In a measuring machine's sprung air bearings, this small piece passes the spring's force to a pad and lets the pad tilt. Each machine has 14, so 4,200 are needed a year.

Take the centre of the pad's ball joint as datum. The joint is a conical socket for a 6 mm ball, and the pad's back lies 1.5 mm above the datum. Above that is a cup with an 8.2 mm bore. Its mouth is 4.6 to 5.3 mm up and its floor 11.1 to 11.8 mm up, depending on the setting. Between piece and floor sit eight disc springs, 8 mm outside, 4.2 mm inside and 0.4 mm thick, which need their foot 7.5 mm up. They press with 90 to 210 N. Piece and springs must stay in the cup when it is turned over on the bench.

Everything here is round on one axis, so I turn it from 303 stainless bar; ball and collar are cut first, then the stem.

The 6 mm ball end continues as a shank of the same diameter. At 210 N that is about 7 MPa. The collar starts 2.5 mm above the pad's back, which leaves the pad free to tilt. Its 8.1 mm diameter slides in the cup with 0.1 mm of play, and its top is the springs' foot.

A 4 mm stem centres the springs. It is 3.2 mm long, the same as eight springs pressed flat, so it meets the cup's floor just as they would go solid.

A groove 1.4 mm wide and 6.5 mm in diameter takes an O-ring of 1 mm cord. In the 8.2 mm bore the ring is squeezed by 0.15 mm, enough to hold piece and springs in place.

The part in build123d (millimetres):

```python
"""Plunger. The centre of its ball, the brief's datum, lies at z = 11.5."""

from build123d import *

ON_BASE = (Align.CENTER, Align.CENTER, Align.MIN)
HANGING = (Align.CENTER, Align.CENTER, Align.MAX)
BALL_D, BALL_Z = 6, 11.5
STACK_FOOT = 19


def disc(d, z0, z1, mode=Mode.ADD):
    with Locations((0, 0, min(z0, z1))):
        Cylinder(d / 2, abs(z1 - z0), align=ON_BASE, mode=mode)


def ball_end(z):
    """A ball-ended pin that rises to z."""
    with Locations((0, 0, BALL_Z)):
        Sphere(BALL_D / 2, arc_size2=0, align=HANGING)
    disc(BALL_D, BALL_Z, z)


PLUNGER_D, PLUNGER_STEM_D, PLUNGER_COLLAR, PLUNGER_TOP = 8.1, 4, 15.5, 22.2
PLUNGER_RING_D = 6.5
PLUNGER_GROOVE = (17, 18.4)

with BuildPart() as plunger:
    disc(PLUNGER_D, PLUNGER_COLLAR, STACK_FOOT)
    disc(PLUNGER_D, *PLUNGER_GROOVE, Mode.SUBTRACT)
    disc(PLUNGER_RING_D, *PLUNGER_GROOVE)
    disc(PLUNGER_STEM_D, STACK_FOOT, PLUNGER_TOP)
    ball_end(PLUNGER_COLLAR)

result = plunger.part
```
